- Keeps a caster wheel in the middle of its fork. One sits on each side of the wheel, and the robot has two casters: 4 a year.
- An M8 axle bolt runs through it.
- Inward it meets the inner ring of a 608 ball bearing, which is about 12.5 mm across at its face and turns relative to the seal around it.
- Outward it meets the fork leg's inner face, 10 mm from the bearing.
- The bolt clamps fork, spacers and inner rings together with about 6 kN.
- Indoors, near floors that are mopped.

This ring has to pass on the bolt's clamping force without touching the part of the bearing that turns. An outside diameter of 12 mm stays within the inner ring's face. The bore of 8.2 mm slides over the bolt and keeps the spacer central.

Chamfers of 0.3 mm on all edges leave a contact face from 8.8 to 11.4 mm, or 41 mm². Under 6 kN that is 146 MPa, which S235 bears. A plastic ring would creep at that pressure, and the axle would work loose.

The length is the gap itself, 10 mm. It is drilled, turned and parted off the bar in one chucking, so both faces come out square to the bore. Zinc plating protects it from the damp.

The model, in CadQuery:

```python
"""Axle spacer."""

import cadquery as cq

FORK_W = 84
FORK_T = 5
CASTER_FACE = 27
LENGTH = FORK_W / 2 - FORK_T - CASTER_FACE

result = (
    cq.Workplane("XY")
    .circle(6)
    .circle(4.1)
    .extrude(LENGTH)
    .faces("<Z or >Z")
    .edges()
    .chamfer(0.3)
)
```
